- Job: keeps two battery packs apart in the hull of a tracked robot, guides them as they are lowered in, and carries a cable bus between them.
- Datum: the top of the hull floor, midway between the packs. The floor is 4 mm aluminium 5052.
- Packs: each 196 long, 118 high and 2.9 kg, with 4 mm chamfers on the edges. Their facing sides stand 6.5 to the left and right of the datum.
- Bus: held by two bought tie mounts, 12 × 12 and 4 high, at 70 ahead of and 70 behind the datum. The mounts must stay below the packs' tops.
- Load: a pack pushes sideways at 3 g, 85 N.
- Environment: dry, inside a sealed hull; the packs are changed often.
- Mass matters, since people carry the robot.
- Quantity: 30 a year.

The packs leave a slot 13 wide. A 12 mm plate fills it with 0.5 of play on each side, and its edge is just wide enough for the 12 mm tie mounts. I make it 112 high, so that mounts of 4 end at 116, below the packs' tops. At 170 long it carries both mounts and stays within the packs' length.

A full plate would weigh about 617 g. Cut out to an arch with 12 mm legs and a 12 mm top bar, it weighs about 145 g and still guides the packs at both ends and along the top.

If the whole 85 N acts at the top, the moment is 85 × 112 = 9,520 N mm. The rounded feet are 9 × 12 each and together have a section modulus of 432 mm³, so the stress is 22 MPa. That is low even for 6061 softened by welding. The arch is laser-cut and welded to the floor, which needs no screws through a sealed hull. The weld fillets are 3 mm: the packs' chamfers leave 0.5 + 4 = 4.5 beside the feet at the floor, so the packs still sit flat.

CAD program (build123d, mm):

```python
"""Battery spine. The origin is the datum on the hull floor; x runs forward, y up and z across the robot."""

from build123d import *

SPINE = (170, 12, 112)


def shape(points, radius=0):
    """A polygon. A third number rounds that corner; radius rounds all others."""
    turn = sum(a[0] * b[1] - b[0] * a[1] for a, b in zip(points, points[1:] + points[:1]))
    with BuildSketch() as sketch:
        Polygon(*[p[:2] for p in (points if turn > 0 else points[::-1])], align=None)
        for p in points:
            if r := p[2] if len(p) > 2 else radius:
                fillet(sketch.vertices().sort_by_distance((*p[:2], 0))[0], r)
    return sketch.sketch


def rect(x0, y0, x1, y1, radius=0):
    return shape([(x0, y0), (x1, y0), (x1, y1), (x0, y1)], radius)


def pad(sketch, z0, z1, plane=Plane.XY, mode=Mode.ADD):
    extrude(plane.offset(min(z0, z1)) * sketch, amount=abs(z1 - z0), dir=plane.z_dir, mode=mode)


long, thick, high = SPINE
with BuildPart() as part:
    pad(rect(-long / 2, 0, long / 2, high, 3) - rect(12 - long / 2, -10, long / 2 - 12, high - 12, 8), -thick / 2, thick / 2)

result = part.part
```
